- Closes the front or the back of a rail carriage below its deck, and is what meets the track's stops if a limit switch fails.
- Datum: underside of the deck, at the track's centre line. The deck is 800 mm wide, 20 mm thick, steel.
- Carries a small switch shelf on its inner face, 150 mm from the centre, 50 to 66 mm below the datum.
- The bolt that trips the switch passes underneath, its head 79.5 mm below the datum, also 150 mm from the centre.
- Stops: upright plates from 232.5 to 352.5 mm on each side of the centre, tops 61.5 mm below the datum. Rails: at 330 mm, tops 121.5 mm below.
- Push against the two stops together: 650 N.
- Outdoors. 60 a year.

The lower edge has two duties that pull apart: clear the trip bolt and still hit the stops. At 75 mm deep it passes 4.5 mm over the bolt and overlaps the stops by 13.5. That is thin for a last barrier, so near each rail I let tongues 18 mm wide run down to 95 mm. The inner ones overlap the stops by 33 mm and still pass 26 mm above rail level. Between the tongues, a notch 64 mm wide is left over each rail.

The plate is 10 mm thick S235 and spans the deck's full 800 mm. 325 N at one stop, 70 mm below the weld, gives about 23 MPa over a 60 mm width. The thickness also gives the switch shelf a firm base to be welded to, so the switching gap stays put.

All of this is one flat outline, laser-cut. The edges are brushed by hand so that paint holds on them, and the skirt is welded under the deck.

The model, in build123d:

```python
"""End skirt, drawn lying flat: y = 0 is the deck's underside and y points up as fitted; z runs outward from the inner face."""

from build123d import *

UP = (0, 0, 1)
DECK = 800
SKIRT_T = 10
SKIRT_H = 75


def outline(points, radius=0):
    with BuildSketch() as sketch:
        with BuildLine():
            Polyline(*points, close=True)
        make_face()
        if radius:
            fillet(sketch.vertices(), radius)
    return sketch.sketch


edge = [(0, -SKIRT_H), (275, -SKIRT_H), (280, -95), (298, -95), (298, -35), (362, -35), (362, -95), (380, -95), (385, -SKIRT_H), (DECK / 2, -SKIRT_H), (DECK / 2, 0)]
with BuildPart() as skirt:
    extrude(outline(edge[1:] + [(-x, y) for x, y in edge[:0:-1]]), amount=SKIRT_T, dir=UP)

result = skirt.part
```
